Two cords move a small brass plate to and fro in the palm of a robotic hand, and so spread its fingers. Both are spliced round this part, which stands on the plate.

- The plate is 2.9 mm thick and has a reamed 3.00 mm hole.
- Behind it, a fixed frame lies only 0.05 mm away, so nothing may stand out at the back.
- Both cords are 0.6 mm thick and run parallel to the plate, about 1.75 mm in front of it, in opposite directions.
- Either cord pulls with up to 40 N, in turn, for the life of the hand.
- The splices must not slip off.
- Make 50 a year.

A round neck between two collars holds both splices, and a lathe makes it in one chucking. I use 303 stainless, which turns cleanly and needs no plating under the cord.

The shank is 3.03 mm across for a press fit in the 3.00 mm hole. At 2.7 mm long it ends 0.2 mm short of the plate's back. The 4 mm collar above it seats on the front face and sets the height.

The neck is 2 mm across and 2 mm wide, from 0.7 to 2.7 mm above the plate. Two 0.6 mm cords lie in it side by side, centred close to their line of pull. The outer collar keeps them on.

The neck's foot is the weak section. With a cord at the far end of the groove, 40 N × 1.7 mm = 68 N·mm over 0.785 mm³ gives 87 MPa, well within the steel's strength.

The part in build123d (millimetres):

```python
"""Cord post. Pressed into the cam; both of the spread's cords are spliced round its neck."""

from build123d import *

Z = Vector(0, 0, 1)
CUT = Mode.SUBTRACT
LEAD_IN = 0.3


def spot(place, *point):
    return (place * Pos(*point)).position


def way_of(place, way):
    return spot(place, *way) - place.position


def outline(corners):
    """A sketch from corners (u, v) or (u, v, radius)."""
    with BuildSketch() as sketch:
        with BuildLine():
            Polyline(*[c[:2] for c in corners], close=True)
        make_face()
        for u, v, radius in (c for c in corners if len(c) > 2):
            fillet(sketch.vertices().sort_by_distance((u, v, 0))[0], radius)
    return sketch.sketch


def rectangle(u0, u1, v0, v1, radius):
    return [(u0, v0, radius), (u1, v0, radius), (u1, v1, radius), (u0, v1, radius)]


def turned(profile, place=Location(), mode=Mode.ADD):
    """Revolves corners (radius, z) about the z axis of place."""
    revolve(place * (Plane.XZ * outline(profile)), Axis(place.position, way_of(place, Z)), mode=mode)


POST_D = 3
POST_SHANK_R, POST_SHANK, POST_R, POST_NECK_R, POST_NECK, POST_TOP = (POST_D + 0.03) / 2, 2.7, 2, 1, (0.7, 2.7), 3.4
POST_OUTSIDE = [(POST_SHANK_R - LEAD_IN, -POST_SHANK), (POST_SHANK_R, LEAD_IN - POST_SHANK), (POST_SHANK_R, 0), (POST_R, 0)]

with BuildPart() as post:
    turned([(0, -POST_SHANK), *POST_OUTSIDE, (POST_R, POST_TOP - 0.2), (POST_R - 0.2, POST_TOP), (0, POST_TOP)])
    turned(rectangle(POST_NECK_R, 2 * POST_R, *POST_NECK, 0.05), mode=CUT)

result = post.part
```
